Three upright copper bars inside a transformer tank must be braced against each other by a pair of equal clamping pieces, one in front and one behind.

- Bars: 30 mm wide, 5 mm thick, centred at x = -62.5, 62.5 and 187.5 mm, with their middle plane at y = 0. They carry up to 400 V between them.
- Two steel brackets take M8 bolts at x = -130 and 130. Their rear faces are at y = -12.
- The tank's mouth is at y = 24.5, and bolt heads must pass it as the assembly is lowered.
- In a fault the current peaks at 23 kA, and neighbouring bars push each other sideways with about 850 N per metre. The pair holds some 0.2 m of each bar.
- Oil at up to 102 °C, and drying at 120 °C beforehand.
- 2,000 pieces a year.

The piece has to insulate and clamp at the same time, in hot oil. Densified wood does both, and is simply sawn to a bar and milled.

The brackets' faces leave 12 mm in front of the bars' middle plane, so each piece is 12 mm thick and the pair meets at y = 0. Behind, that leaves 12.5 mm for washer and bolt head before the tank's mouth.

Three grooves, 31 mm wide and 2.5 mm deep, face each other and together enclose the 5 mm bars with 0.5 mm of play at each edge. The fault pushes a bar with 850 × 0.2 = 170 N. On one groove's flank, 2.5 × 24 mm, that is under 3 MPa, even if the other piece took nothing.

The piece is 24 mm high and 380 mm long, from x = -155 to 225. It therefore reaches 22 mm past the last groove and 25 mm past the left bolt. The two 9 mm holes pass the M8 bolts and lie clear of the grooves. Both pieces are the same, one turned over.

The model, in build123d:

```python
"""Bar cleat. Two of them, face to face, brace the phase bars against a short circuit."""

from build123d import *

SIDES = (-1, 1)
REAR = (0, 1, 0)
CLEAR = {4: 4.5, 6: 6.6, 8: 9, 10: 11, 12: 13.5, 16: 17.5}
RIB_X = 130  # the brackets' bolts lie so far to each side of x = 0
LV_PITCH = 125
LV_Y = 140
LV_POLES = "nabc"  # from the left
LV_AT = [((i - 1.5) * LV_PITCH, LV_Y) for i in range(len(LV_POLES))]
BAR_W = 30
BAR_T = 5
BAR_CLEAT_L, BAR_CLEAT_X, BAR_PLAY = 380, 35, 1
CLEAT_H = 24
CLEAT_T = 12


def holes(d, points, plane=Plane.XY):
    """Through holes, square to the plane."""
    with Locations(plane), Locations(*points):
        Hole(d / 2)


with BuildPart() as piece:
    with BuildSketch(Plane.XZ), Locations((BAR_CLEAT_X, 0)):
        Rectangle(BAR_CLEAT_L, CLEAT_H)
    extrude(amount=CLEAT_T, dir=REAR)
    with BuildSketch(), Locations([(x, 0) for x, _ in LV_AT[1:]]):
        Rectangle(BAR_W + BAR_PLAY, BAR_T)
    extrude(amount=CLEAT_H / 2, both=True, mode=Mode.SUBTRACT)
    holes(CLEAR[8], [(s * RIB_X, 0) for s in SIDES], Plane.XZ)

result = piece.part
```
